- Closes the gap between a heated tray and the fixed frame above it, so spills can't run into a mains housing.
- Datum: tray's top edge, z = 0, mm. Tray mouth 97.8 x 152.8, corners R3; the edge is 2.4 wide, and the outside widens 0.7° going down.
- Frame above: flat underside at z 3.6, from 2 to 8.5 outside the mouth. Inside that, a skirt comes down to z 1.8.
- Tray and frame may sit 1 mm off sideways.
- A block with 1.4 of play a side is lifted through the mouth and must not touch the seal.
- Tray at 130 °C; water, detergent and alcohol.
- It should press lightly, since the frame is a thin moulding.
- 5,000 a year.

130 °C and a light, lasting contact point to silicone, compression moulded in one ring.

The ring is a cap: 0.8 mm over the tray's edge and a band 1.2 mm thick, 5 mm down the outside, tapered like the tray. It starts 0.4 mm back from the mouth, so the block passes clear.

The shape alone doesn't hold or seal the ring on the tray. The band fits without stretch, and from 20 to 130 °C silicone grows about 2.5% more than aluminium: 0.025 x 157.6 = 4 mm over the length. Loose, it would go slack and let water creep under the cap. So I bed it on the tray's edge and side, all round, in neutral-cure silicone sealant rated to 200 °C. The bond keeps the ring to the tray's own growth, and the soft silicone takes up the 2.5% as a slight squeeze. The sealant is pressed out to a thin film, which the model leaves out. Any that comes out at the mouth is wiped off before it cures, so that the block still passes clear.

A solid ring squeezed to the gap would push hard and follow every height error. I use a lip instead. It leans outward by 30° and thins from 1.3 mm at its root to about 0.5 mm at its tip. Free, it stands at z 4.9; the frame at 3.6 bends it by 1.3 mm. Its tip first touches 5.5 to 6 mm outside the mouth and slides out to about 7 as it bends, so it stays on the flat from 2 to 8.5 even with 1 mm of offset. The lip also starts far enough out to clear the skirt.

The part in CadQuery (millimetres):

```python
"""Gasket. Its seat on the tray's edge lies on z = 0; the lip is drawn unbent."""

import math

import cadquery as cq

BLOCK_W = 95
BLOCK_L = 150
MOUTH_PLAY = 1.4
MOUTH_R = 3
MOUTH_W, MOUTH_L = BLOCK_W + 2 * MOUTH_PLAY, BLOCK_L + 2 * MOUTH_PLAY
GASKET_T, BAND_T, BAND_DEEP = 0.8, 1.2, 5  # the gasket caps the tray's edge
LIP_W = 1.3
LIP_H = 4.1
LIP_LEAN = 30
LIP_TAPER = 8
TRAY_EDGE = 2.4
TRAY_DRAFT = (1, 0.7)


def bay_outline(grow):
    """The bay's mouth, grown all round."""
    return (
        cq.Sketch()
        .rect(MOUTH_W + 2 * grow, MOUTH_L + 2 * grow)
        .vertices()
        .fillet(MOUTH_R + grow)
        .reset()
    )


outside = TRAY_EDGE + BAND_T
top = cq.Workplane("XY", origin=(0, 0, GASKET_T))
bottom = cq.Workplane("XY", origin=(0, 0, -BAND_DEEP))

lip = top.placeSketch(bay_outline(outside)).extrude(LIP_H, taper=-LIP_LEAN)
lip = lip.cut(
    top.placeSketch(bay_outline(outside - LIP_W)).extrude(LIP_H, taper=-LIP_LEAN - LIP_TAPER)
)

band = bottom.placeSketch(bay_outline(outside)).extrude(BAND_DEEP + GASKET_T)
band = band.cut(bottom.placeSketch(bay_outline(0.4)).extrude(BAND_DEEP + GASKET_T))

# the tray's edge widens downwards by its draft; the film of sealant on it isn't drawn
tray_foot = TRAY_EDGE + BAND_DEEP * math.tan(math.radians(TRAY_DRAFT[1]))
tray = bottom.placeSketch(bay_outline(tray_foot)).extrude(BAND_DEEP, taper=TRAY_DRAFT[1])

result = lip.union(band).cut(tray)
```
